The on/off switch of a toy sits behind its tail wall, and a finger needs something to press. Measure outward from the tip of the switch's plunger.

The plunger is 2.0 mm wide and 1.2 mm high, moves 0.25 mm and needs 1.6 N; its own spring returns it. The wall's inner face is at about 1.2 mm and its outer face at 2.2 mm. It has a window 3.7 mm wide and 2.2 mm high with 0.3 mm corners, centred on the plunger.

The piece is put into the window from inside. The wall, with the piece in it, then comes straight down past the plunger. Nothing may catch, and a child must not be able to pull the piece out. 100,000 a year; it should contrast with a red body.

The button only passes a push to the switch, so it needs no spring or fixing of its own: a small ABS moulding in black.

Its stem is 3.5 x 2.0 mm, which leaves 0.1 mm all round in the window. It is 2.5 mm long from the plunger's tip, so it stands about 0.3 mm proud and can still be pressed the full 0.25 mm without sinking in.

A flange 5.4 mm wide keeps it captive, with 0.85 mm behind the wall at each side. The flange is 0.95 mm thick, so it has about 0.25 mm of play before it meets the wall and never holds the plunger down. It is no higher than the stem.

As the wall comes down, the button's lower rear edge reaches the plunger first. A 0.5 mm chamfer there rides over it.

The model, in FreeCAD:

```python
"""Power button."""

import FreeCAD as App
import Part
from FreeCAD import Vector

WINDOW_W = 3.7
WINDOW_H = 2.2
BUTTON_L, BUTTON_FLANGE = 2.5, (5.4, 0.95)


def bar(x0, x1, y0, y1, z0, z1):
    """A box between its faces."""
    return Part.makeBox(x1 - x0, y1 - y0, z1 - z0, Vector(x0, y0, z0))


def make_power_button():
    """Its origin is the face that bears on the switch; it points to -y."""
    w, h = WINDOW_W - 0.2, WINDOW_H - 0.2
    button = bar(-w / 2, w / 2, -BUTTON_L, 0, -h / 2, h / 2)
    button = button.makeFillet(0.3, [e for e in button.Edges if e.BoundBox.YLength > BUTTON_L / 2])
    flange = bar(-BUTTON_FLANGE[0] / 2, BUTTON_FLANGE[0] / 2, -BUTTON_FLANGE[1], 0, 0.1 - WINDOW_H / 2, WINDOW_H / 2 - 0.1)
    button = button.fuse(flange).removeSplitter()
    edges = [e for e in button.Edges
             if abs(e.CenterOfMass.y) < 1e-4 and abs(e.CenterOfMass.z + h / 2) < 1e-4]
    return button.makeChamfer(0.5, edges)  # rides over the plunger as the shell closes


result = make_power_button()
Part.show(result)
```
